Two blade belts on a mower run one above the other, 20 mm apart, and each has its own idler on an upright M10 bolt. Two of these spacers share each bolt with the idler's hub, which is 18 mm across: one below and one above for the upper belt, both above for the lower, so that the same bolt and nut height serve both. The bolt's nut clamps the stack with about 27 kN, belts shake it, damp grass dust surrounds it, and 1200 are needed a year.

Since moving one spacer from above the hub to below it must lift the idler by one belt step, the length is 20 mm. One size then serves both belts.

It is a plain sleeve turned from S235 bar and zinc-plated. The bore is 10.5 mm, an easy fit on the bolt, with small lead-ins. The outside is 22.2 mm, wider than the hub, so the hub's whole end face is supported. The section is 301 mm², and 27 kN gives 90 MPa. With only a 2 mm wall round the same bore it would be 344 MPa, and the sleeve would yield and lose the preload.

The faces are turned square to the bore, because a tilted face would lean the idler and walk the belt off it.

The part in build123d (millimetres):

```python
"""Jockey post."""

from functools import cache
from build123d import *

WASHER = {5: (5.3, 10, 1), 8: (8.4, 16, 1.6), 10: (10.5, 20, 2)}  # ISO 7089: bore, outside, thickness
GRAB_D = 22.225
BELT_STEP = 20


def turning(*points):
    """Half section of a round piece about z, from (radius, z) or (radius, z, chamfer)."""
    corners = []
    for k, (r, z, *broken) in enumerate(points):
        here = Vector(r, z)
        corners += [here + (Vector(points[j % len(points)][:2]) - here).normalized() * broken[0] for j in (k - 1, k + 1)] if broken else [here]
    with BuildSketch(Plane.XZ) as half:
        Polygon(*corners, align=None)
    return half.sketch


def sleeve(bore, outside, length):
    """Half section of a spacer, with lead-ins to its bore."""
    return turning((bore / 2, 0, 0.3), (outside / 2, 0), (outside / 2, length), (bore / 2, length, 0.3))


@cache
def make_jockey_post():
    """Two to each belt idler: they set its height, and carry the clamp nut."""
    with BuildPart() as post:
        revolve(sleeve(WASHER[10][0], GRAB_D, BELT_STEP), Axis.Z)
    return post.part


result = make_jockey_post()
```
